Two battery packs sit in wells on either side of a float's round chassis. Each needs a lid that also carries a circuit board. Positions are x, y from the float's axis, in mm, for one side; the other side is its mirror image in y, and one part should serve both.

- Well: five cells within x -60 to 20 and y 33 to 84. A foam pad presses up on the lid.
- Chassis: 200 mm across, with M3 threads at (-64, 36), (-55, 74) and (47.5, 44).
- Screw heads, 5.7 mm wide and 1.7 mm high, stand on the chassis at (-64, 47), (24, 47) and (-20, 87.5).
- Board: 84 x 50 mm, centred at (0, 61), on four M3 supports at ±38, ±21 from its centre, with its underside 10 mm over the chassis.
- The pack's lead, two 1.8 mm wires with a 9.8 x 4.1 mm plug, comes up at (-46.2, 47) through a slit grommet for a 10 mm hole.
- Frame posts reach out to y = 30.

The lid comes off for each change of pack. 12 a year.

One flat plate can serve both sides if it works either way up, so I keep it free of bends and countersinks. It is laser cut from 3 mm 5052, thick enough to sit over the 1.7 mm screw heads in plain 7 mm holes and to hold clinched stand-offs.

The edge follows a 98 mm radius, just inside the chassis, and the straight side at y = 31 clears the posts. From x = -72 to 52.5 the plate covers the well and all three fixing points. Three M3 screws hold it, so a pack change means pulling the board's plugs and the pack's own, undoing three screws and lifting lid and board together.

The four stand-off holes are 4.2 mm and are drilled, since clinched parts need a clean round hole. The stand-offs are pressed in from whichever face is down, which makes the left or the right lid from the same blank. A 10 mm hole takes the lead's grommet. Closed, it would tie the lid to the pack, since the lead's plug is 10.6 mm over its corners and does not go straight through. So a slot 2.5 mm wide runs from this hole to the straight side at y = 31, and the two wires slip out one after the other once the grommet is off.

CAD program (OpenSCAD, mm):

```openscad
// Battery lid.

$fn = 96;
eps = 0.01;

CLEAR_3 = 3.4;  // ISO 273 clearance hole
CELL_D = 26.2;
PACK_X = -20;  // the middle cell of the pack's inner row of three
PACK_Y = 47;
CRADLE_EARS = [[-44, 0], [44, 0], [0, 40.5]];
BOARD_Y = 61;
BOARD_HOLES = [for (x = [-38, 38], y = [-21, 21]) [x, y]];

// shuts a pack in and carries a board
LID_T = 3;
LID_R = 98;
LID_FROM_X = -72;
LID_TO_X = 52.5;
LID_FROM_Y = 31;
LID_CORNER = 4;
LID_HOLES = [[-64, 36], [-55, 74], [47.5, 44]];
LID_HEAD_HOLE = 7;
STANDOFF_D = 4.2;
GROMMET_D = 10;
PACK_LEAD = [PACK_X - CELL_D, PACK_Y];
LEAD_SLOT_W = 2.5;  // lets the lead's 1.8 mm wires out one by one, as its plug does not pass the grommet's hole
CRADLE_PLACES = [for (ear = CRADLE_EARS) [PACK_X, PACK_Y] + ear];
LID_STANDOFFS = [for (hole = BOARD_HOLES) [0, BOARD_Y] + hole];
LID_CUT_HOLES = [
    [CLEAR_3, LID_HOLES],            // for the screws
    [LID_HEAD_HOLE, CRADLE_PLACES],  // for the cradle screws' heads
    [GROMMET_D, [PACK_LEAD]],        // for the grommet
];

module lid_outline() {
    offset(r = LID_CORNER) offset(delta = -LID_CORNER)
        intersection() {
            circle(r = LID_R, $fn = 360);
            translate([LID_FROM_X, LID_FROM_Y])
                square([LID_TO_X - LID_FROM_X, LID_R]);
        }
}

module holes(d, places) {
    for (place = places)
        translate([place.x, place.y, -eps])
            cylinder(d = d, h = LID_T + 2 * eps);
}

module lid() {
    difference() {
        linear_extrude(LID_T) lid_outline();
        for (cut = LID_CUT_HOLES)
            holes(cut[0], cut[1]);
        holes(STANDOFF_D, LID_STANDOFFS);
        // the slot, from the grommet's hole to the straight side
        translate([PACK_LEAD.x - LEAD_SLOT_W / 2, LID_FROM_Y - eps, -eps])
            cube([LEAD_SLOT_W, PACK_LEAD.y - LID_FROM_Y + eps, LID_T + 2 * eps]);
    }
}

lid();
```
